At the tip of each arm of a spraying drone, one housing joins the motor to the arm and holds its speed controller. Measure from the motor's axis and the arm's axis, x outward. The 30 mm carbon tube ends at x = -35.5; a separate upper clamp takes M3 screws at x = -97.5, -90 and -48, y = ±19.5. The motor's flange, 69.4 mm across, rests at z = 13 with a 65.2 mm spigot 1.5 mm deep, and has four M3 threads on a 28.5 mm radius. The potted controller, 38 x 44 mm and 14.8 mm high over its capacitors, must shed heat. A lamp lens of 30 x 16 mm faces outward at x = 40. Below, a spray rod needs two M3 threads at y = ±12.5, and a 6 mm hose leaves the tube at x = -68. Thrust is 117 N. Rain enters through the motor. 18,000 a year.

Heat, a true seat for the motor and 18,000 a year point to die-cast A380, drilled and tapped afterwards.

A cup of 70 mm holds the controller on a 2.2 mm floor with eleven fins, 3 mm deep, under it. A slot of 16 x 3.5 mm between two fins lets rainwater out. The motor rests on the rim alone: the four screw bosses stop 0.3 mm short of its spigot, so tightening the screws pulls the flange onto the rim.

The lower half of the tube's seat runs from x = -35.5 to -102. Thrust tips the pod about the tube's end, and the clamp's inner end holds it with about 117 x 35.5 / 58 = 72 N, where four of the six screws sit. A cast 5 mm peg enters the tube and keeps the motor upright. The seat has a slot for the hose, and a window in the nose takes the lamp.

The model, in build123d:

```python
"""Pod."""

import math
from build123d import *

M3_CLEAR = 3.4
TUBE_D, TUBE_WALL, TUBE_END = 30, 1.2, 35.5  # the carbon tube ends this far from the motor's axis
TUBE_PEG_X = -92
TUBE_PEG_D = 5
POD_D, POD_TOP, POD_FLOOR, POD_BOTTOM, POD_WALL = 70, 13, -14, -17, 2.2
CAST_DRAFT = 2
CLAMP_END = -102
CLAMP_D = 35
CLAMP_STRIP = 20.5
POD_EAR = 7
CLAMP_SCREWS = [(x, y) for x in (-97.5, -90, -48) for y in (-19.5, 19.5)]
FIN_PITCH = 5.5
SADDLE_FIN_PITCH = 5
MOTOR_SCREW_R, MOTOR_SCREW_Z = 28.5, 4
MOTOR_BOSS_RELIEF = 0.3  # the motor seats on the pod's rim alone
DROP_SCREW_Y, DROP_PAD_D = 12.5, 34
POD_DRAIN, POD_DRAIN_X = (16, 3.5), -3.5 * FIN_PITCH  # a slot between two fins lets out the water that comes in through the motor
LAMP_Z = -4.5
LAMP_SEAT = 36.5
LAMP_FACE = 40
LAMP_SIZE, LAMP_BOARD = (30, 16), (24, 10, 1)
MOTOR_D = 69.4
CARRIER_Z = 11.5
CARRIER_SPIGOT_D = 65.2
HOSE_SLOT = (24, 7.5)
HOSE_OUT = -68
X, Y, Z = Vector(1, 0, 0), Vector(0, 1, 0), Vector(0, 0, 1)
CUT = Mode.SUBTRACT
ON_FLOOR = (Align.CENTER, Align.CENTER, Align.MIN)


def tan(angle):
    return math.tan(math.radians(angle))


def polar(r, angle, z=0):
    return Vector(r, 0, z).rotate(Axis.Z, angle)


def aim(at, way):
    """The place at a point, with its z axis along a direction."""
    return Plane(at, z_dir=way).location


def inset(corners, by):
    """An anticlockwise outline with each side moved inward."""
    corners = [Vector(*c) for c in corners]
    normals = [Z.cross((b - a).normalized()) for a, b in zip(corners, corners[1:] + corners[:1])]
    return [c + (m + n) * (by / (1 + m.dot(n))) for c, m, n in zip(corners, normals[-1:] + normals, normals)]


def outline(corners, z=0):
    return Face(Wire.make_polygon([Vector(*c) + Z * z for c in corners]))


def flat_sided(loops):
    """A solid through loops of corners, whose sides are parallel from one loop to the next."""
    sides = [[a[i - 1], a[i], b[i], b[i - 1]] for a, b in zip(loops, loops[1:]) for i in range(len(a))]
    return Solid(Shell([outline(face) for face in [loops[0], *sides, loops[-1]]]))


def stepped(corners, levels):
    """A flat-sided solid through levels of (inset, height) of one outline."""
    return flat_sided([[c + Z * z for c in inset(corners, by)] for by, z in levels])


def drafted(corners, start, end, draft):
    """A prism that narrows by its draft from one height to the other."""
    return stepped(corners, [(0, start), (abs(end - start) * tan(draft), end)])


def pegs(starts, way, d, length, draft=0, mode=Mode.ADD):
    """Round bosses or holes, from each start along a direction, narrowing by their draft."""
    with Locations(*[aim(start, way) * Rot(0, 0, 20) for start in starts]):
        if draft:
            Cone(d / 2, d / 2 - length * tan(draft), length, align=ON_FLOOR, mode=mode)
        else:
            Cylinder(d / 2, length, align=ON_FLOOR, mode=mode)


def turned(profile, axis=Axis.Z, arc=360, mode=Mode.ADD):
    """Revolves a profile of (diameter, position along the axis)."""
    corners = [(d / 2, 0, s) if axis == Axis.Z else (s, 0, d / 2) for d, s in profile]
    revolve(Face(Wire.make_polygon(corners)), axis, arc, mode=mode)


def hose_slot(at, along, way, depth, draft=0):
    with BuildSketch(Plane(at, x_dir=along, z_dir=way)) as slot:
        SlotOverall(*HOSE_SLOT)
    extrude(slot.sketch, depth, taper=draft, mode=CUT)


MOTOR_SCREWS = [polar(MOTOR_SCREW_R, 45 + 90 * i) for i in range(4)]


def clamp_flanges(start, way, ear):
    """The strips and screw ears on both sides of the tube clamp."""
    add(drafted([(CLAMP_END, -CLAMP_STRIP), (-40, -CLAMP_STRIP), (-40, CLAMP_STRIP), (CLAMP_END, CLAMP_STRIP)], start, start + way * 2.5, 3))
    pegs([(*at, start) for at in CLAMP_SCREWS], Z * way, 8.4, ear, 3)


def lamp_window(x, width, height, depth):
    with BuildSketch(Plane((x, 0, LAMP_Z), x_dir=Y, z_dir=-X)) as window:
        RectangleRounded(width, height, 1.2)
    extrude(window.sketch, depth, taper=3, mode=CUT)


def pod_room():
    bore, floor = CARRIER_SPIGOT_D + 0.5, POD_FLOOR + POD_WALL
    with BuildPart() as room:
        turned([(0, floor), (bore - 4, floor), (bore - 1.8, floor + 1.2), (bore - 1.1, -3), (bore - 0.5, 5), (bore, POD_TOP), (0, POD_TOP)])
    return room.part.rotate(Axis.Z, 180)


def pod_casting():
    wide, high = LAMP_SIZE[0] / 2 + 0.5, LAMP_SIZE[1] / 2
    nose = [(20, -wide), (LAMP_FACE + 2, -wide), (LAMP_FACE + 2, wide), (20, wide)]
    gate_pad = [(-4.5, 30), (4.5, 30), (4.5, POD_D / 2 + 0.3), (-4.5, POD_D / 2 + 0.3)]
    floor, boss_top = POD_FLOOR + POD_WALL, CARRIER_Z - MOTOR_BOSS_RELIEF
    with BuildPart() as pod:
        turned([(0, CLAMP_END), (CLAMP_D, CLAMP_END + 0.6), (CLAMP_D, -25), (0, -25)], Axis.X)
        for i in range(-2, 3):  # fins round the saddle
            x = HOSE_OUT + i * SADDLE_FIN_PITCH
            turned([(0, x - 1.5), (CLAMP_D + 4, x - 0.7), (CLAMP_D + 4, x + 0.7), (0, x + 1.5)], Axis.X)
        split(bisect_by=Plane.XY, keep=Keep.BOTTOM)
        clamp_flanges(0, -1, POD_EAR)
        turned([(0, POD_FLOOR), (POD_D - 4, POD_FLOOR), (POD_D - 0.9, POD_FLOOR + 1.5), (POD_D, 0), (MOTOR_D, POD_TOP), (0, POD_TOP)])
        add([drafted(nose, 0, LAMP_Z + side * high, CAST_DRAFT) for side in (1, -1)])
        add([drafted(gate_pad, 0, side * 2.5, CAST_DRAFT) for side in (1, -1)])
        split(bisect_by=Plane.YZ.offset(LAMP_FACE), keep=Keep.BOTTOM)
        for i in range(-5, 6):  # fins under the controller
            x = i * FIN_PITCH
            reach = MOTOR_SCREWS[0].Y - 5 if abs(i) in (3, 4) else math.sqrt((POD_D / 2 - 3.5) ** 2 - x ** 2)
            add(drafted([(x - 1, -reach), (x + 1, -reach), (x + 1, reach), (x - 1, reach)], POD_FLOOR, POD_BOTTOM, 5))
        pegs([Z * POD_BOTTOM], Z, DROP_PAD_D - 1, POD_FLOOR - POD_BOTTOM, -5)
        add(pod_room(), mode=CUT)
        pegs([at + Z * boss_top for at in MOTOR_SCREWS], -Z, 9.8, boss_top - floor + 0.5, -CAST_DRAFT)
        with PolarLocations(MOTOR_SCREW_R, 4, 45):  # webs tie the bosses to the wall
            add(drafted([(0, -4.6), (4.6, -4.6), (4.6, 4.6), (0, 4.6)], CARRIER_Z - 0.5, floor, -CAST_DRAFT))
        pegs([at + Z * MOTOR_SCREW_Z for at in MOTOR_SCREWS], -Z, 6.2, MOTOR_SCREW_Z - POD_BOTTOM, -2.3, CUT)
        turned([(0, CLAMP_END - 1), (TUBE_D, CLAMP_END - 1), (TUBE_D, -TUBE_END), (0, 0.6 - TUBE_END)], Axis.X, mode=CUT)
        pegs([(TUBE_PEG_X, 0, -TUBE_D / 2 - 0.2)], Z, TUBE_PEG_D, TUBE_WALL + 0.8, CAST_DRAFT)
        with BuildSketch(Plane.YZ.offset(-TUBE_END - 1)):  # cable notch
            Polygon((-6, -10), (6, -10), (10, -6), (11, POD_TOP), (-11, POD_TOP), (-10, -6), align=None)
        extrude(amount=8, mode=CUT)
        hose_slot((HOSE_OUT, 0, 2 - TUBE_D / 2), X, -Z, 8, -3)
        with BuildSketch(Plane((POD_DRAIN_X, 0, floor), x_dir=Y, z_dir=-Z)):  # drain
            SlotOverall(*POD_DRAIN)
        extrude(amount=POD_WALL, taper=7, mode=CUT)
        lamp_window(LAMP_FACE, LAMP_BOARD[0] + 1.4, LAMP_BOARD[1] + 1.4, LAMP_FACE - LAMP_SEAT)
        lamp_window(LAMP_SEAT, LAMP_BOARD[0] - 2, LAMP_BOARD[1] - 1.5, 7)
    return pod.part


with BuildPart() as pod:
    add(pod_casting())
    pegs([(*at, 0) for at in CLAMP_SCREWS], -Z, 3, POD_EAR, mode=CUT)
    pegs([(0, y, POD_BOTTOM) for y in (-DROP_SCREW_Y, DROP_SCREW_Y)], Z, 3, 6, mode=CUT)
    pegs([at + Z * MOTOR_SCREW_Z for at in MOTOR_SCREWS], Z, M3_CLEAR, CARRIER_Z - MOTOR_SCREW_Z, mode=CUT)

result = pod.part
```
